Wanted: the sun gear of the last planetary stage in a rover arm's wrist and turret joints, four a year.

It drives three planets of 21 teeth, module 0.5, 20° pressure angle, 6 mm wide. Their centres lie 9.75 mm from the axis. They run in a ring of 60 teeth, and the stage must reduce by 13 to 3. The sun is driven by a disc 4 mm thick and 28 mm across, which starts 0.2 mm from the planets; you choose how it grips, and the disc will be cut to match. A 4 mm motor shaft passes through the disc and ends 0.6 mm beyond it, inside the sun; it turns faster than they do, and may serve to centre them.

The joint is rated at 9 N m, which puts 2.1 N m on the sun. When a hard stop is struck, that rises to 6 N m for a moment. Lubrication is a thin film of grease, and the cold reaches -105 °C.

A reduction of 13 to 3 with a 60-tooth ring needs 60 / (13/3 - 1) = 18 teeth. The pitch radius is 4.5 mm, so each planet presses with 2.08 / (3 x 0.0045) = 154 N.

Over 6 mm of face at module 0.5 that is 51 MPa, divided by a tooth factor of about 0.2 with the notch at the root: 260 MPa. A struck stop makes nearly three times that. Case-hardened 16MnCr5 gives the root the strength and the flanks the wear life that a thin grease film demands.

The teeth are 6.2 mm long, which bridges the 0.2 mm gap to the disc. Below them a hexagon, 6.5 mm across flats and 4 mm long, takes the drive. Its corners, 7.5 mm across, stay inside the 7.75 mm root circle, so the hob runs out over them freely. The 4.03 mm bore turns on the motor's shaft and is ground last, after hardening.

The part in FreeCAD (millimetres):

```python
"""Second sun. Its hexagon sits in the disc that drives it; both run on the tip of the motor's shaft. At 9 N m each of three planets presses a tooth with 154 N, 260 MPa at the root."""

import math
import FreeCAD as App
import Part
from FreeCAD import Vector

PILOT_PLAY = 0.03
MOTOR_SHAFT = 4
MODULE, BACKLASH = 0.5, 0.015  # with the planets' pins this leaves 0.4 degrees of play at wrist and turret
SUN = 18
GEAR_W = 6
GEAR_GAP = 0.2
CARRIER_T = 4
SUN_HEX = 6.5


def polar(radius, angle, z=0):
    return Vector(radius * math.cos(math.radians(angle)), radius * math.sin(math.radians(angle)), z)


def flank(teeth, inside=False):
    """(radius, half angle) along an involute flank, from root to tip. Inside: the gaps of a ring gear."""
    r, pressure = MODULE * teeth / 2, math.radians(20)
    base = r * math.cos(pressure)
    root, tip = (r - MODULE, r + 1.25 * MODULE) if inside else (r - 1.25 * MODULE, r + MODULE)
    half = (math.pi * MODULE / 2 + (BACKLASH if inside else -BACKLASH)) / (2 * r) + math.tan(pressure) - pressure
    start = max(root + (0 if inside else 0.4 * MODULE), base)
    rolls = [(q, math.acos(base / q)) for q in (start, (start + tip) / 2, tip)]
    involute = [(q, math.degrees(half - math.tan(a) + a)) for q, a in rolls]
    return [(root, involute[0][1] + math.degrees(0.25 * MODULE / root))] * (not inside) + involute  # the hob leaves the foot wider


def gear(teeth, z=0, inside=False):
    """Spur teeth of 20 degrees, the first on +x."""
    side, step = flank(teeth, inside), 360 / teeth
    edges = []
    for k in range(teeth):
        rise, fall = ([polar(r, k * step + way * a, z) for r, a in side] for way in (-1, 1))
        for points in (rise, fall):
            edges.append(Part.Arc(*points[-3:]).toShape())
            if len(points) > 3:
                edges.append(Part.LineSegment(*points[:2]).toShape())
        edges.append(Part.LineSegment(rise[-1], fall[-1]).toShape())
        edges.append(Part.LineSegment(fall[0], polar(side[0][0], (k + 1) * step - side[0][1], z)).toShape())
    return Part.Face(Part.Wire(Part.sortEdges(edges)[0]))


sun = gear(SUN).extrude(Vector(0, 0, GEAR_W + GEAR_GAP))
corner = SUN_HEX / 2 / math.cos(math.radians(30))
hexagon = Part.makePolygon([polar(corner, 60 * (k % 6), -CARRIER_T) for k in range(7)])
sun = sun.fuse(Part.Face(hexagon).extrude(Vector(0, 0, CARRIER_T))).removeSplitter()
sun = sun.cut(Part.makeCylinder((MOTOR_SHAFT + PILOT_PLAY) / 2, CARRIER_T + GEAR_W + GEAR_GAP + 2, Vector(0, 0, -CARRIER_T - 1)))

result = sun
Part.show(result)
```
